The left shin of a powered exoskeleton needs a strut that passes the knee drive's torque to the trouser straps.

Datum is the knee axis; y runs down the leg, and x backward.
- Top: a flat, upright face, where four M4 screws arrive from outside at x = -8 and 42, y = 62 and 88.
- Leg: the trousered calf falls away inward by 5 degrees. At y = 72 its outermost line lies 8 mm inboard of the top face.
- Straps: eight of 25 mm webbing, four in front near y = 124, 192, 260 and 325, and four behind, 5 to 9 mm higher. Each pulls up to 150 N.
- An 18 mm self-adhesive marker goes on at y = 222, and a sensor lead is tied down at 146.

Keep above y = 380, clear of the shoe. The torque is 15 N m fore and aft. Ten a year, each for a known wearer.

The torque bends the strut on edge, so width counts more than thickness. It tapers from 64 mm at the screws to a round tip about 360 mm below the knee, and is 6 mm thick with a low crown along the middle.

The inner face leans in by 5 degrees and follows the calf. A wedge at the head restores the upright face, with holes for four M4 inserts.

Each strap has a round-ended slot with a bar of 7 x 6 mm; 150 N makes about 8 MPa in it. Between the top slots a core 42 mm wide remains. Counting only 6 mm of thickness, 15 N m makes 8.5 MPa.

Solid PETG bears that, and printing suits a piece made for one wearer. The inner face lies on the bed, so the layers run along the strut and the bending stress of both loads lies within them, though the straps pull partly across. The strut is turned 45 degrees to fit across the bed. Two small slots take the lead's tie, and a shallow flat seats the marker.

CAD program (FreeCAD, mm):

```python
"""Shin strut left, as it lies on the printer's bed: the inner face in z = 0, z outward.

Until the last turn of 45 degrees, y runs up the inner face from the height of the knee axis, so places down the leg are negative,
and x runs backward from a line 17 mm behind that axis.
"""

import math
import FreeCAD as App
import Part
from FreeCAD import Vector

SHIN = 360
INSERT_D = 5
BOLT_SPAN, BOLT_ROWS = 50, (-62, -88)  # four M4 from a bracket to its strut
PAD_HALF, PAD_TOP, PAD_END, PAD_CORNER = 32, -53, -97, 6
KNEE_BRACKET_Z, KNEE_PAD_X = -8, 17
MARKER_D, MARKER_H = 18, 5
SHIN_MARKER_Y = -222
MARKER_SEAT = 6.4  # the flat under the shin's marker
CUFF_TAB_Z = KNEE_BRACKET_Z - 8
SHIN_TILT, SHIN_FACE_Z, SHIN_T, SHIN_EDGE = 5, -16.5, 6, 1.2  # the strut's inner face leans in toward the ankle
SHIN_TIP_R = 17
STRUT_ON_BED = 45  # it lies across the printer's bed
SHIN_CROWN = ((-96, 8.5), (-150, 8), (-250, 7.2), (-345, 6.6))  # y, thickness in the middle
STRAP_SLOT, SLOT_BAR = (4, 27), 7  # 150 N of strap pull make 8 MPa in a bar
SHIN_TIE_Y, SHIN_TIE_SLOT, SHIN_TIE_SPAN = -146, (8, 2), 8
FRONT_SLOTS, REAR_SLOTS = (-124, -192, -260, -325), (-115, -184, -253, -320)


def bracket_bolts(x=0):
    return [(x + way * BOLT_SPAN / 2, y) for way in (-1, 1) for y in BOLT_ROWS]


SHIN_FACE = App.Placement(Vector(KNEE_PAD_X, 0, SHIN_FACE_Z), App.Rotation(Vector(1, 0, 0), SHIN_TILT))  # the strut's inner face, from the knee


def shin_half(y):
    """Half the strut's width."""
    return PAD_HALF + (SHIN_TIP_R - PAD_HALF) * (y - BOLT_ROWS[1]) / (SHIN_TIP_R - SHIN - BOLT_ROWS[1])


def slot_bar_x(y):
    """The middle of the bar outside a strap slot, from the strut's middle."""
    return round(shin_half(y)) + 2 - SLOT_BAR / 2


def round_slot(span, width, height):
    """A round-ended bar along y, with span between the centres of its ends."""
    r, end = width / 2, span / 2
    outline = Part.Wire([
        Part.LineSegment(Vector(r, -end, 0), Vector(r, end, 0)).toShape(),
        Part.Arc(Vector(r, end, 0), Vector(0, end + r, 0), Vector(-r, end, 0)).toShape(),
        Part.LineSegment(Vector(-r, end, 0), Vector(-r, -end, 0)).toShape(),
        Part.Arc(Vector(-r, -end, 0), Vector(0, -end - r, 0), Vector(r, -end, 0)).toShape(),
    ])
    return Part.Face(outline).extrude(Vector(0, 0, height))


def chamfer_rims(shape):
    """Chamfer all edges that lie level, at the top and at the bottom."""
    return shape.makeChamfer(SHIN_EDGE, [e for e in shape.Edges if e.BoundBox.ZLength < 0.01])


def strap_eye():
    """A round-ended strap slot along y, with a bar all round it."""
    eye = round_slot(STRAP_SLOT[1], STRAP_SLOT[0] + 2 * SLOT_BAR, SHIN_T)
    eye = eye.cut(round_slot(STRAP_SLOT[1], STRAP_SLOT[0], SHIN_T))
    return chamfer_rims(eye)


def make_shin_strut_left():
    tip, from_knee = SHIN_TIP_R - SHIN, SHIN_FACE.inverse()
    slots = [(way * (slot_bar_x(y) - SLOT_BAR / 2 - STRAP_SLOT[0] / 2), y) for way, rows in ((-1, FRONT_SLOTS), (1, REAR_SLOTS)) for y in rows]

    # the tip's arc is tangent to both sides
    rise = SHIN_TIP_R * (PAD_HALF - SHIN_TIP_R) / (BOLT_ROWS[1] - tip)
    lowest = tip + rise - math.hypot(SHIN_TIP_R, rise)
    edges = Part.makePolygon([
        Vector(SHIN_TIP_R, tip, 0),
        Vector(PAD_HALF, BOLT_ROWS[1], 0),
        Vector(-PAD_HALF, BOLT_ROWS[1], 0),
        Vector(-SHIN_TIP_R, tip, 0),
    ])
    arc = Part.Arc(Vector(-SHIN_TIP_R, tip, 0), Vector(0, lowest, 0), Vector(SHIN_TIP_R, tip, 0)).toShape()
    strut = Part.Face(Part.Wire(edges.Edges + [arc])).extrude(Vector(0, 0, SHIN_T))
    strut = chamfer_rims(strut)

    width, length = STRAP_SLOT[0] + 4, sum(STRAP_SLOT) + 4
    strut = strut.cut([Part.makeBox(width, length, SHIN_T, Vector(x - width / 2, y - length / 2, 0)) for x, y in slots])
    eye = strap_eye()
    strut = strut.fuse([eye.translated(Vector(x, y, 0)) for x, y in slots]).removeSplitter()

    head = Part.makeBox(2 * PAD_HALF, PAD_TOP - PAD_END, -SHIN_FACE_Z, Vector(-PAD_HALF, PAD_END, 0))
    head = head.makeFillet(PAD_CORNER, [e for e in head.Edges if e.BoundBox.ZLength > 1 and e.CenterOfMass.y > PAD_TOP - 0.01])
    above = Part.makeBox(200, 200, 50, Vector(KNEE_PAD_X - 100, -200, CUFF_TAB_Z))
    head = head.cut(above.transformed(from_knee.toMatrix()))
    strut = strut.fuse(head).removeSplitter()

    sections = []
    for y, thick in SHIN_CROWN:
        half = shin_half(y) - SLOT_BAR - STRAP_SLOT[0]
        left, right = Vector(-half, y, SHIN_T - 0.3), Vector(half, y, SHIN_T - 0.3)
        crown = Part.Arc(left, Vector(0, y, thick), right).toShape()
        base = Part.makePolygon([right, Vector(half, y, 2), Vector(-half, y, 2), left])
        sections.append(Part.Wire([crown] + base.Edges))
    strut = strut.fuse(Part.makeLoft(sections, True, False, False, 8)).removeSplitter()

    # for the tie of the sensor's lead
    tie = round_slot(SHIN_TIE_SLOT[0] - SHIN_TIE_SLOT[1], SHIN_TIE_SLOT[1], -SHIN_FACE_Z)
    cuts = [tie.translated(Vector(way * SHIN_TIE_SPAN / 2, SHIN_TIE_Y, 0)) for way in (-1, 1)]
    cuts.append(Part.makeCylinder(MARKER_D / 2 + 0.5, MARKER_H, Vector(0, SHIN_MARKER_Y, MARKER_SEAT)))
    for x, y in bracket_bolts(KNEE_PAD_X):
        hole = Part.makeCylinder(INSERT_D / 2, 40, Vector(x, y, CUFF_TAB_Z - 20))
        cuts.append(hole.transformed(from_knee.toMatrix()))
    strut = strut.cut(cuts).removeSplitter()
    return strut.rotated(Vector(0, 0, 0), Vector(0, 0, 1), STRUT_ON_BED)


result = make_shin_strut_left()
Part.show(result)
```
